This carrier brings a beam-shaping optic into a laser head and must return within 0.05 mm after each removal by hand, 300 carriers a year. From the beam axis (x right, y rear, z up, mm), the housing's face at y -21 has 3 mm dowels at x ±17, z -1.5, an M3 thread at x 0, z -3.5, and a sealed slot 30.2 wide, z 0.4 to 15.5, narrowing to 28 behind y 11.2 and ending at y 19.2. Inside, a holder 27 wide, its four corners cut at 45°, from y -13.5 to 12.5 and z 5 to 13, shifts 0.7 each way on a 2 mm guide ring, which runs on two 2 mm pins bonded into the carrier 10.6 from the axis, at 45° and 225°; two screws in 5 mm bushes push on its front corners at x ±12.7, z 9, against a 14 N spring behind at x 0, z 9, and a 2 mm cover closes the top at z 13.15. A 2 mm face plate lies flush in the front on four M2 screws, at x ±17, z 14.5 and x ±9.5, z -4.5; between it and the bushes, a 2 mm thick collar on each pushing screw runs 0.7 each way to its stops. The beam needs a clear bore of 16.

Any joint between the locating face and the optic would add error, so front and tray are one piece, milled from 6061 and anodised.

The right dowel enters a round 3.02 mm hole. The left one enters a slot 3.4 mm long, so a small error in their spacing cannot jam the carrier. If it is held upside down, the dowels meet solid metal.

The holder is wider than a tray with side walls would allow. The tray is therefore only 23 mm wide and open at the sides, with a step in front and a wall behind that carry the cover. The rear wall also takes the spring's threaded plug. Behind y 8 the tray tapers to 16 mm, which leads it into the slot.

The front is 10 mm thick and houses the bushes. Grooves 0.8 mm deep in its sides give the fingers a hold.

CAD program (CadQuery, mm):

```python
"""Cassette."""

import math
import cadquery as cq

PITCH = {1.6: 0.35, 2: 0.4, 2.5: 0.45, 3: 0.5, 4: 0.7, 5: 0.8}
CLEARANCE = {1.6: 1.8, 2: 2.4, 2.5: 2.9, 3: 3.4, 4: 4.4}
DRILL_POINT = 140
LEAD_IN = 0.3
PIN_HOLE = 2.03
MODULE = 42
SIDE = MODULE / 2
BEAM_D = 16  # clear bore
FRONT_H, FRONT_T, FRONT_R, FRONT_DROP, FRONT_EDGE = 27, 10, 4, 8.5, 0.25
FACE_Y = -SIDE - FRONT_T
FACE_RIM, FACE_T, FACE_ROOM = 1.1, 2, 0.25
FACE_SCREWS = [(-17, 14.5), (17, 14.5), (-9.5, -4.5), (9.5, -4.5)]
GRIP_R, GRIP_DEPTH = 3.2, 0.8
ADJUSTER_X = 12.7
ADJUSTER_H = 9
LOCK_H, LOCK_HOLE, LOCK_SEAT = -3.5, 6.2, 3
CASSETTE_DOWELS = [(-17, -1.5), (17, -1.5)]  # they locate it, and stop it if it is upside down
CASSETTE_DOWEL_SLIP, CASSETTE_DOWEL_SLOT = 3.02, 3.4  # a slot for the left one and a hole for the right
TRAY_W, TRAY_BACK, TRAY_UNDER, TRAY_FLOOR, TRAY_H = 23, 19, 0.6, 3, 13.15
TRAY_TAPER_Y, TRAY_BACK_W = 8, 16  # leads it into the slot
TRAY_WALL_Y, SHELF_Y, SHELF_R = 13.9, -14.5, 3.2
SHELF_W = TRAY_W - 2 * SHELF_R
TRAY_SCREWS = [(x, y) for x in (-5, 5) for y in (-17.5, 15.7)]
S_BUSH_D = 5
S_FLANGE_D = 6
S_FLANGE_T = 1
S_STROKE = 0.7
STOP_T = 2
S_BUSH_SUNK = STOP_T + 2 * S_STROKE
CROSS_PIN_R = 10.6
PLUG_THREAD = 5
TAP_DEPTH = {"face": 4.8, "tray": 4.8}


def circle(r, count, start=0):
    return [(r * math.cos(math.radians(start + k * 360 / count)), r * math.sin(math.radians(start + k * 360 / count))) for k in range(count)]


def point_length(d):
    return d / 2 / math.tan(math.radians(DRILL_POINT / 2))


def core_depth(d, depth):
    """How deep the tap drill goes at its full diameter."""
    return depth + 2 * PITCH[d]


def tapped(d, depth):
    """A blind tapped hole with its core hole and the drill's point."""
    core, bottom = (d - PITCH[d]) / 2, -core_depth(d, depth)
    profile = [(0, 0), (d / 2, 0), (d / 2, -depth), (core, -depth), (core, bottom), (0, bottom - point_length(2 * core))]
    return cq.Workplane("XZ").polyline(profile).close().revolve(360, (0, 0), (0, 1)).val()


ADJUSTERS = [(-ADJUSTER_X, ADJUSTER_H), (ADJUSTER_X, ADJUSTER_H)]
TRAY_PINS = circle(CROSS_PIN_R, 2, 45)
FRONT_MIDDLE = FRONT_H / 2 - FRONT_DROP


def front_outline(inset=0):
    """The cassette's front in x and z."""
    return cq.Sketch().rect(MODULE - 2 * inset, FRONT_H - 2 * inset).vertices().fillet(FRONT_R - inset).reset()


def shelf_outline():
    """The step inside the front that carries the cover; its roots are as round as the cutter."""
    x, root = SHELF_W / 2, SHELF_R * (1 - math.sqrt(0.5))
    return (
        cq.Workplane("XY", origin=(0, 0, TRAY_UNDER))
        .moveTo(-x - SHELF_R, -SIDE)
        .lineTo(x + SHELF_R, -SIDE)
        .threePointArc((x + root, -SIDE + root), (x, -SIDE + SHELF_R))
        .lineTo(x, SHELF_Y)
        .lineTo(-x, SHELF_Y)
        .lineTo(-x, -SIDE + SHELF_R)
        .threePointArc((-x - root, -SIDE + root), (-x - SHELF_R, -SIDE))
        .close()
    )


def tray_outline(side):
    """The tray seen from above, from the corners of its right side."""
    return cq.Workplane("XY", origin=(0, 0, TRAY_UNDER)).polyline([*side, *[(-x, y) for x, y in side[::-1]]]).close()


GRIPS = [(i * (SIDE + GRIP_R - GRIP_DEPTH), -SIDE - FRONT_T / 2) for i in (-1, 1)]

cassette = (
    cq.Workplane("XZ", origin=(0, -SIDE, FRONT_MIDDLE))
    .placeSketch(front_outline())
    .extrude(FRONT_T)
    .faces("<Y")
    .edges()
    .chamfer(FRONT_EDGE)
)
cassette = cassette.cut(
    cq.Workplane("XZ", origin=(0, FACE_Y, FRONT_MIDDLE))
    .placeSketch(front_outline(FACE_RIM - FACE_ROOM))
    .extrude(-FACE_T)
)
# finger grooves
cassette = (
    cassette.copyWorkplane(cq.Workplane("XY", origin=(0, 0, FRONT_H - FRONT_DROP)))
    .pushPoints(GRIPS)
    .hole(2 * GRIP_R, FRONT_H)
)

wall_x = TRAY_W / 2 - (TRAY_W - TRAY_BACK_W) / 2 * (TRAY_WALL_Y - TRAY_TAPER_Y) / (TRAY_BACK - TRAY_TAPER_Y)
back_corner = (TRAY_BACK_W / 2, TRAY_BACK)
floor = tray_outline([(TRAY_W / 2, -SIDE), (TRAY_W / 2, TRAY_TAPER_Y), back_corner]).extrude(TRAY_FLOOR - TRAY_UNDER)
shelf = shelf_outline().extrude(TRAY_H - TRAY_UNDER)
wall = tray_outline([(wall_x, TRAY_WALL_Y), back_corner]).extrude(TRAY_H - TRAY_UNDER)
cassette = cassette.union(floor).union(shelf).union(wall)

cassette = (
    cassette.copyWorkplane(cq.Workplane("XY", origin=(0, 0, TRAY_FLOOR)))
    .pushPoints([(0, 0)])
    .hole(BEAM_D, TRAY_FLOOR)
    .pushPoints(TRAY_PINS)
    .hole(PIN_HOLE, TRAY_FLOOR)
)
tray_tap = tapped(2, TAP_DEPTH["tray"])
cassette = (
    cassette.copyWorkplane(cq.Workplane("XY", origin=(0, 0, TRAY_H)))
    .pushPoints(TRAY_SCREWS)
    .cutEach(lambda loc: tray_tap.moved(loc), True)
)
cassette = (
    cassette.copyWorkplane(cq.Workplane("ZX", origin=(0, TRAY_BACK, ADJUSTER_H)))
    .pushPoints([(0, 0)])
    .hole(PLUG_THREAD, TRAY_BACK - TRAY_WALL_Y)
)

seat = FACE_Y + FACE_T
face_tap = tapped(2, TAP_DEPTH["face"])
cassette = (
    cassette.copyWorkplane(cq.Workplane("XZ", origin=(0, seat, 0)))
    .pushPoints(ADJUSTERS)
    .cboreHole(S_BUSH_D, S_FLANGE_D + 0.2, S_BUSH_SUNK + S_FLANGE_T, FRONT_T + SHELF_R)
    .pushPoints(FACE_SCREWS)
    .cutEach(lambda loc: face_tap.moved(loc), True)
)

cassette = cassette.cut(
    cq.Workplane("XZ", origin=(0, -SIDE, 0))
    .pushPoints(CASSETTE_DOWELS[:1])
    .slot2D(CASSETTE_DOWEL_SLOT, CASSETTE_DOWEL_SLIP)
    .extrude(FRONT_T)
)
dowel_x, dowel_z = CASSETTE_DOWELS[1]
cassette = (
    cassette.copyWorkplane(cq.Workplane("ZX", origin=(dowel_x, -SIDE, dowel_z)))
    .pushPoints([(0, 0)])
    .cskHole(CASSETTE_DOWEL_SLIP, CASSETTE_DOWEL_SLIP + 2 * LEAD_IN, 90, FRONT_T)
)
cassette = (
    cassette.copyWorkplane(cq.Workplane("XZ", origin=(0, FACE_Y, 0)))
    .pushPoints([(0, LOCK_H)])
    .cboreHole(CLEARANCE[3], LOCK_HOLE, FRONT_T - LOCK_SEAT, FRONT_T)
)

result = cassette
```
